Each of a wire feeder's two pressure arms presses a 6000 ball bearing (10 x 26 x 8 mm) on the wire with up to 409 N, and the part wanted carries that bearing in its arm, without play in the inner ring. Measured from the arm's back face, the arm is 18 mm thick and has a slot from 4.4 to 13.6 mm for the bearing with a 0.5 mm shim of 10.1 mm bore on each side, bores of 10.04 mm, and a recess in the back 12.5 mm across and 1.5 mm deep. A fixed plate stands 1 mm behind the arm, which swings up past it each time wire is threaded, while the front is open; 800 pieces a year go to dusty workshops.

The bearing sets the diameter: 10.01 mm is a light press in its 10 mm ring and still slides through the arm's 10.04 mm bores. Strength is no issue. With the arm's cheeks 12.9 mm apart between centres, 409 × 12.9/4 = 1,320 N·mm on a section modulus of 98 mm³ gives 13 MPa. Free-cutting steel is therefore enough, turned and grooved in one chucking and then blackened.

Only 1 mm is free behind the arm, so the 12 mm head is 1.4 mm thick and lies 0.1 mm below the arm's back. At the open front, a groove 8 mm across and 1.05 mm wide takes a 1 mm E-clip, which comes off when the bearing has to be changed.

The tip is thinned to 9.4 mm. It enters the first shim and the bearing freely and lines them up before the press fit begins.

The part in CadQuery (millimetres):

```python
"""Pressure roll axle. Pressed through the bearing, which its thinner tip leads it into; its head lies in the arm's back, an E-clip on its front.
z = 0 is the middle of the arm's thickness, and z runs toward its front: the arm's back face lies at z = -9."""

import cadquery as cq

B6000 = (10, 26, 8, 15.1)
ARM_HALF = 9
AXLE_D = B6000[0] + 0.01
AXLE_HEAD = (12, 1.5)
E_CLIP = (8, 16, 1)


def turned(profile):
    """A profile of (radius, z), revolved about z."""
    return cq.Workplane("XZ").polyline(profile).close().revolve(360, (0, 0, 0), (0, 1, 0))


r, head, clip = AXLE_D / 2, AXLE_HEAD[0] / 2, E_CLIP[0] / 2
tip, seat, start, end = r - 0.3, AXLE_HEAD[1] - ARM_HALF, ARM_HALF + 0.05, ARM_HALF + E_CLIP[2] + 0.1
axle = turned([(0, 0.1 - ARM_HALF), (head, 0.1 - ARM_HALF), (head, seat), (r, seat), (r, start - 0.9), (tip, start), (clip, start), (clip, end), (tip, end),
               (tip, end + 1), (tip - 0.4, end + 1.4), (0, end + 1.4)])

result = axle
```
